- Splits the blue vacuum circuit of a glass lifter between two pads: one feed from the hub side, one outlet opposite, one outlet to the side.
- All three connections are G1/4 fittings with 9 mm of thread, a 7 mm bore and a 17 mm hexagon.
- It sits over a square tube with a 50.8 mm face. Four M4 threads there lie 13 mm either way from the centre.
- The other circuit's block lies between it and the tube, and the same screws pass through both.
- Vacuum to -0.8 bar; outdoors.
- Crews must recognise the circuit at a glance.
- 80 a year.

Three ports in one plane make a flat tee. I mill it from 6061 flat bar, 40 mm square and 18 mm thick. The thickness takes the 13.2 mm thread with 2.4 mm of metal on each side and seats the 17 mm hexagon across its flats. It also keeps the stack of two blocks low. The hexagon measures 19.6 mm across its corners, so the fittings in the feed and in the outlet opposite must stop with two flats parallel to the block's broad faces; otherwise they can strike the other block's fittings, 18 mm away. The two blocks' side outlets face opposite ways.

An 8 mm way runs straight through, and another meets it from the side; both are wider than the fittings' bore. The threads are 10.5 mm deep for the 9 mm fittings.

The four 4.5 mm screw holes stand at the corners, where about 4 mm of metal parts them from the ports. At this volume a drill jig for the ports pays, and a casting would not. Anodising protects the block, and blue dye marks the circuit.

The model, in CadQuery:

```python
"""Blue manifold."""

import cadquery as cq

G14 = 13.16  # ISO 228 G1/4, at every vacuum port; thread sealant makes it tight and holds each fitting at its angle
PITCH = {3: 0.5, 4: 0.7, 5: 0.8, 6: 1, 8: 1.25, 10: 1.5, G14: 1.337}
CORE = {3: 2.5, 4: 3.3, 5: 4.2, 6: 5, 8: 6.8, 10: 8.5, G14: 11.8}
CLEAR = {3: 3.4, 4: 4.5, 5: 5.5, 6: 6.6, 8: 9, 10: 11}
MANIFOLD, MANIFOLD_T, MANIFOLD_SCREWS = 40, 18, 13
X, Y, Z = cq.Vector(1, 0, 0), cq.Vector(0, 1, 0), cq.Vector(0, 0, 1)


def spin(profile, at, along):
    """Revolves (diameter, depth) corners about the line from at towards along."""
    return (
        cq.Workplane(cq.Plane(origin=at, xDir=-Z, normal=along.cross(Z)))
        .polyline([(d / 2, depth) for d, depth in profile])
        .close()
        .revolve(360, (0, 0, 0), (0, 1, 0))
    )


def plain(at, along, d, depth):
    return spin([(0, 0), (0, depth + 0.3 * d), (d, depth), (d, 0)], at, along)


def tapped(at, along, size, depth):
    d, core_depth = CORE[size], depth + 2 * PITCH[size]
    return spin(
        [(0, 0), (0, core_depth + 0.3 * d), (d, core_depth), (d, depth), (size, depth), (size, 0)],
        at,
        along,
    )


MANIFOLD_HOLES = [
    plain(cq.Vector(MANIFOLD / 2, 0, MANIFOLD_T / 2), -X, 8, MANIFOLD),
    plain(cq.Vector(0, MANIFOLD / 2, MANIFOLD_T / 2), -Y, 8, MANIFOLD / 2),
    *[tapped(way * (MANIFOLD / 2) + Z * (MANIFOLD_T / 2), -way, G14, 10.5) for way in (X, -X, Y)],
]

result = (
    cq.Workplane("XY")
    .box(MANIFOLD, MANIFOLD, MANIFOLD_T, centered=(True, True, False))
    .edges("|Z")
    .fillet(7)
    .faces(">Z")
    .workplane(origin=(0, 0, MANIFOLD_T))
    .rarray(2 * MANIFOLD_SCREWS, 2 * MANIFOLD_SCREWS, 2, 2)
    .hole(CLEAR[4])
)
for hole in MANIFOLD_HOLES:
    result = result.cut(hole)
```
